- 250,000 needed a year, for a clamp that is buried in wet soil and joins a copper wire to a ground rod.
- The bolt presses the rod onto the wire and must hold by thread friction alone.
- It runs in a 3/8-16 UNC class 2B hole in an aluminium bronze boss. Datum: the boss's flat top. The hole has a 90° countersink, 10 mm across at the datum, and opens into the clamp's window 7.9 mm below it.
- The near side of the rod lies 8.6 mm below the datum on the largest rod and wire, and 17.0 mm on the smallest. Allow 2 mm more for bedding in.
- At least 6 mm of full thread must engage at the 8.6 mm position.
- Rods are round, 12.7 to 15.9 mm across, some with a thin copper skin that should not be pierced.
- Tightened with a 1/2 inch spanner to 17 N·m, which gives about 8.9 kN.
- With the tip drawn back to the window, nothing may stand more than 26 mm above the datum.

A standard 3/8 inch bolt has a 9/16 inch head, so this one is made specially, with 12.7 mm across flats. Phosphor bronze goes into wet soil beside copper without a plating, and it is ductile enough for cold heading. The shank is 8.4 mm, near the pitch diameter, so that the thread can be rolled up to size.

Length follows from reach. At 20.3 mm under the head, with 1.6 mm left plain, the tip gets 19.5 mm below the boss's top before the end of the thread jams in the countersink. The brief asks for 19.0 mm.

The point is a cone with a flat about 5.4 mm across, to spare the copper skin, which needs a test. The cone takes up 2.2 mm, which still leaves 6.1 mm of full thread engaged on the largest pair. The core carries 8,900 / 50 = 178 MPa. The head is 4.8 mm high, and drawn back it tops out 17.2 mm above the boss.

The part in build123d (millimetres):

```python
"""Bolt."""

from math import radians, tan
from build123d import *

INCH = 25.4
THREAD_D = 3 / 8 * INCH
HEAD_AF = INCH / 2
HEAD_H = 4.8
HEAD_TOP_D = 12
HEAD_ROUND_D = 14.6  # as headed, before the flats are trimmed
HEAD_CONE = 28  # from the axis
BOLT_EDGE_R = 0.4
BOLT_LENGTH = 20.3
BLANK_D = 8.4  # the thread is rolled on its pitch diameter, 8.35 to 8.46 in class 2A
NECK = 1.6  # plain shank under the head
TIP_D = 5.8  # flat that bears on the rod
TIP_CONE = 40  # from the axis


def tip_length(d):
    """Length of the bolt's point on a shank of diameter d."""
    return (d - TIP_D) / 2 / tan(radians(TIP_CONE))


def blank_section():
    """Half section of the bolt as headed; the origin is under the head."""
    cone_h = (HEAD_ROUND_D - HEAD_TOP_D) / 2 / tan(radians(HEAD_CONE))
    with BuildSketch() as section:
        Polygon(
            (0, -BOLT_LENGTH),
            (TIP_D / 2, -BOLT_LENGTH),
            (BLANK_D / 2, tip_length(BLANK_D) - BOLT_LENGTH),
            (BLANK_D / 2, 0),
            (HEAD_ROUND_D / 2, 0),
            (HEAD_ROUND_D / 2, HEAD_H - cone_h),
            (HEAD_TOP_D / 2, HEAD_H),
            (0, HEAD_H),
            align=None,
        )
        fillet([v for v in section.vertices() if v.X > 0], BOLT_EDGE_R)
    return section.face()


section = Plane.XZ * blank_section()
with BuildPart() as bolt:
    revolve(section, Axis.Z)
    # Hexagon, trimmed from the round head
    with BuildSketch():
        RegularPolygon(HEAD_AF / 2, 6, major_radius=False)
    extrude(amount=BOLT_LENGTH, both=True, mode=Mode.INTERSECT)
    # Rolled thread, plain at its major diameter
    with BuildSketch(Plane.XZ):
        Polygon(
            (0, tip_length(BLANK_D) - BOLT_LENGTH),
            (BLANK_D / 2, tip_length(BLANK_D) - BOLT_LENGTH),
            (THREAD_D / 2, tip_length(THREAD_D) - BOLT_LENGTH),
            (THREAD_D / 2, -NECK),
            (0, -NECK),
            align=None,
        )
    revolve(axis=Axis.Z)

result = bolt.part
```
